This plate closes one side of a driverless pallet truck's welded drive frame and carries one leg of its sensor mast. Measure y back from the truck's front face, z up from the floor, x from the centre.
- Joins a drive plate (z 220–232, y 34–248), a rear bulkhead (y 248–256, z 60–352) and a caster shelf (z 150–160), all ending at x 310. Stands on a base frame at z 46, which runs beneath it from y 28 to 256.
- Mast leg: inner face at x 320, six M6 screws at y 185 and 205, z 84, 125 and 245.
- Battery: two M6 at y 70 and 140, z 210. Cover post: M4 at y 150, z 170.
- A reamer up to 23 mm across passes at y 217, z 145 and 290.
- Keep clear: the battery and what it slides on, above z 232 ahead of y 171; a scanner below z 135 ahead of y 130.
- A bump brings 1.5 kN rearward into the base frame.
- Indoors; 400 a year.

The plate has to tie four others together and leave two openings, so it becomes a T lying on its side: an arm from z 150 to 232 along the drive plate, and a post 84 wide from z 46 to 352 behind it. The battery slides in over the arm, and the scanner sits under it.

It is laser-cut from 8 mm S235. That gives the M6 screws 8 mm of thread and leaves 2 mm before the mast's leg for shims. If one post takes the whole bump, it bends by 1,500 N × 104 mm; over about 9,100 mm³ that is 17 MPa, with the reamer's hole counted.

Screw holes are drilled after welding, so they sit true to the finished frame. The reamer's holes are 24 mm. The outline's edges are broken by 0.3 mm on the flat blank; the holes' rims are not. The holes go straight through, so one plate fits either side.

CAD program (FreeCAD, mm):

```python
"""Side plate. y and z are the truck's; x is measured from the middle of the plate's thickness, which lies 314 from the truck's centre."""

import math
import FreeCAD as App
import Part
from FreeCAD import Vector

EDGE_BREAK = 0.3  # on the cut edges of plates and panels that a hand meets


def cos(degrees):
    return math.cos(math.radians(degrees))


def grid(us, vs):
    return [(u, v) for u in us for v in vs]


def both(half, about=0):
    return about - half, about + half


BODY_REAR = 258
HOOD_POST = (150, 170)  # y, z; one screw holds each side of the shell
RAIL_Z = (40, 160)
BASE_Z = RAIL_Z[0]
BASE_T = 6
BASE_FRAME_TOP = BASE_Z + BASE_T
ARCH_Y = 195
ARCH_SCREWS = grid(both(10, ARCH_Y), (84, 125, 245))  # y, z
SIDE_T, SIDE_POST_Y = 8, 172
PLATE_Z = 220
PLATE_T = 12
PLATE_CORNER = 34
PLATE_TOP = PLATE_Z + PLATE_T
BULKHEAD_Y = 248
BULKHEAD_T = 8
BULKHEAD_TOP = 352
ACCESS_HOLE = 24  # lets the line reamer through this plate
SHELF_Z = 150
BEAM_D = 80
FINGER_GAP = 31  # from the truck's body to the fork frame that lifts behind it, at its least; ISO 13854 asks for 25
BEAM_Y = BODY_REAR + FINGER_GAP
WALL_Y = BEAM_Y + BEAM_D
STROKE = 110
LINK_L = 140
LINK_RISE = 145
LINK_ANGLE = math.degrees(math.asin(STROKE / 2 / LINK_L))
SHAFT = (WALL_Y - 23, 90)
ARM = (-LINK_L * cos(LINK_ANGLE), STROKE / 2)
CRANK_PIVOT = (SHAFT[0] + ARM[0], SHAFT[1] + ARM[1])
LINK_PIVOT = (CRANK_PIVOT[0], CRANK_PIVOT[1] + LINK_RISE)
BATTERY_SCREWS = grid((70, 140), [210])  # y, z


def holes(part, x, points, diameter, depth):
    """Cut holes at points (y, z) that run along X from x."""
    return part.cut([Part.makeCylinder(diameter / 2, depth, Vector(x, y, z), Vector(1, 0, 0)) for y, z in points])


def side_plate_sheet():
    rear, side = BULKHEAD_Y + BULKHEAD_T, -SIDE_T / 2
    edge = [(PLATE_CORNER, SHELF_Z), (SIDE_POST_Y, SHELF_Z, 3), (SIDE_POST_Y, BASE_FRAME_TOP), (rear, BASE_FRAME_TOP), (rear, BULKHEAD_TOP), (SIDE_POST_Y, BULKHEAD_TOP, 10),
            (SIDE_POST_Y, PLATE_TOP), (PLATE_CORNER, PLATE_TOP)]
    points = [Vector(side, c[0], c[1]) for c in edge]
    part = Part.Face(Part.makePolygon(points + points[:1])).extrude(Vector(SIDE_T, 0, 0))
    for c in edge:
        if len(c) > 2:
            middle = Vector(0, c[0], c[1])
            part = part.makeFillet(c[2], [e for e in part.Edges if e.CenterOfMass.distanceToPoint(middle) < 0.01])
    part = holes(part, side, ARCH_SCREWS + BATTERY_SCREWS, 6, SIDE_T)
    part = holes(part, side, [HOOD_POST], 4, SIDE_T)
    part = holes(part, side, [CRANK_PIVOT, LINK_PIVOT], ACCESS_HOLE, SIDE_T)
    return part


sheet = side_plate_sheet()
thickness = SIDE_T

# the outline's edges on both faces; the holes' edges are closed and stay sharp
outline = [e for e in sheet.Edges if len(e.Vertexes) > 1 and abs(e.Length - thickness) > 0.1]

result = sheet.makeChamfer(EDGE_BREAK, outline)
Part.show(result)
```
